While its wedge is out, our 2.6 t fixed jaw plate could tip off its bed into the chamber. We want one key behind it that catches it, and in service stops it from creeping sideways.

Datum is the middle of the plate's bed, measured down the bed and out from it. The plate's back has a slot 76.6 mm wide and 38 mm deep, from 150 mm below the middle to the plate's lower end. Above it lies a pocket 120 mm wide and 45 mm deep, from 100 to 200 mm. Its upper wall stands square for 5 mm and then undercuts upward at 45 degrees, which leaves a lip on the plate's back.

A lift of 20 mm must free the plate. The bed is steel, over 50 mm thick there, and may be recessed.

The plate's centre of mass lies 40 mm beyond its support, and the lip is 730 mm above it: 25 kN x 40 / 730 = 1.4 kN. Twenty a year.

One bar can do both jobs: its flanks guide the slot and its upper end is the hook. I saw it from bright S355 flat, 76.2 x 44.45 mm, with a 45 degree cut at the top end. That single cut forms the hook, and the bright flanks need no milling. In the slot they leave 0.4 mm of play.

The key is sunk 12.7 mm into the bed, so side forces go into the recess and not into the two M16 screws. It stands 31.75 mm proud, which clears the slot's floor by 6 mm.

The hook's face stays 5.7 mm from the plate's lip, so it carries nothing in service. When the plate tips, the lip comes up against it within a degree. The tip overlaps the lip by 18.75 mm; a lift of 20 mm clears it.

The key is 300 mm long at its top. The screws' heads lie in counterbores 22 mm deep, below the key's top.

The model, in FreeCAD:

```python
"""Hook key. It keeps the fixed jaw plate from walking sideways, and from tipping off its bed while the wedge is out; lifted by 20, the plate comes free"""

import FreeCAD as App
import Part
from FreeCAD import Vector
from math import radians, tan

HOOK_KEY = (300, 76.2, 44.45)
HOOK_SINK = 12.7
HOOK_LIP = (100, 5)
HOOK_ANGLE = 45
HOOK_PLAY = 8
HOOK_SCREW_XS = (170, 330)
HOOK_SCREW_SINK = (26, 22)
CLEAR = {6: 6.6, 8: 9, 12: 13.5, 16: 17.5, 20: 22, 24: 26, 30: 33, 36: 39, 48: 52}

length, width, height = HOOK_KEY
lip_u, lip_v = HOOK_LIP
sink_d, sink_depth = HOOK_SCREW_SINK

HOOK_TOP, HOOK_SLOPE = height - HOOK_SINK, tan(radians(HOOK_ANGLE))
HOOK_TIP, HOOK_ROOT = (lip_u + HOOK_PLAY - (z - lip_v) * HOOK_SLOPE for z in (HOOK_TOP, -HOOK_SINK))
HOOK_END = HOOK_TIP + length

corners = [(HOOK_ROOT, -HOOK_SINK), (HOOK_END, -HOOK_SINK), (HOOK_END, HOOK_TOP), (HOOK_TIP, HOOK_TOP)]
points = [Vector(x, -width / 2, z) for x, z in corners]
key = Part.Face(Part.makePolygon(points + points[:1])).extrude(Vector(0, width, 0))

for x in HOOK_SCREW_XS:
    key = key.cut(Part.makeCylinder(CLEAR[16] / 2, height, Vector(x, 0, -HOOK_SINK)))
    key = key.cut(Part.makeCylinder(sink_d / 2, sink_depth, Vector(x, 0, HOOK_TOP - sink_depth)))

result = key
Part.show(result)
```
